- Part of a welding positioner's tilting cradle: it shuts an opening behind the turning gears, and comes off whenever they are greased.
- Datum: the table's axis, in the plane of the cradle's back.
- Side tubes: 40 mm wide, centred 225 mm to each side, outer corners of 6 mm radius. Each has M6 threads 140 and 230 mm below the axis.
- Above the opening, a welded plate ends 115 mm below the axis and stands 10 mm proud.
- Below it, a welded cross tube begins 255 mm below the axis, flush with the side tubes.
- Inside, the nearest gear turns 45 mm from the plane of the cradle's back.
- Load: its own weight, and a hand's push.
- Spatter and grinding dust outside, grease inside.
- Made 40 times a year.

Only its own weight and a hand's push load this cover, so a flat sheet is enough: 1.5 mm DC01, cut by laser, with no folds. It spans 422 mm between the flats of the side tubes, and the screws hold its ends flat. A push of 100 N at the middle then bends it by about 5 mm, far short of the gear, and stresses it to 105 MPa, where even soft DC01 bears 140.

It rests on the two side tubes only. At 474 mm wide, its edges lie 237 mm from the axis. The tubes' flats end at 239 mm, where their corners begin, so the sheet lies flat. Its height is 134 mm, from 118 to 252 mm below the axis. That leaves 3 mm to the plate above and to the cross tube below, so it need not fit tightly against welded pieces.

Four 6.6 mm holes match the M6 threads and sit 22 mm in from the upper and lower edges. With only four screws and no hooks, it comes off quickly for greasing.

The model, in FreeCAD:

```python
"""Lower back cover."""

import FreeCAD as App
import Part
from FreeCAD import Vector

CLEAR = {4: 4.5, 5: 5.5, 6: 6.6, 8: 9, 10: 11, 12: 13.5}
BEAM_W = 40
BEAM_X, BEAM_LOW, BEAM_HIGH = 225, -295, 325
COVER_T = 1.5
COVER_W = 474
BACK_L = 230
BACK_COVER_GAP, BACK_COVER_MARGIN = 3, 22  # round the back plate and the end tubes; to the screws
BACK_COVERS = {"lower": (BEAM_LOW + BEAM_W + BACK_COVER_GAP, -BACK_L / 2 - BACK_COVER_GAP), "upper": (BACK_L / 2 + BACK_COVER_GAP, BEAM_HIGH - BEAM_W - BACK_COVER_GAP)}
BACK_COVER_SCREW_Y = {name: (start + BACK_COVER_MARGIN, end - BACK_COVER_MARGIN) for name, (start, end) in BACK_COVERS.items()}


name = "lower"

start, end = BACK_COVERS[name]
cover = Part.makeBox(COVER_W, end - start, COVER_T, Vector(-COVER_W / 2, start, 0))
cover = cover.makeFillet(3, [e for e in cover.Edges if abs(e.Vertexes[0].Z - e.Vertexes[-1].Z) > COVER_T / 2])
holes = [
    Part.makeCylinder(CLEAR[6] / 2, COVER_T + 2, Vector(side * BEAM_X, y, -1))
    for side in (-1, 1)
    for y in BACK_COVER_SCREW_Y[name]
]
cover = cover.cut(holes)

result = cover
Part.show(result)
```
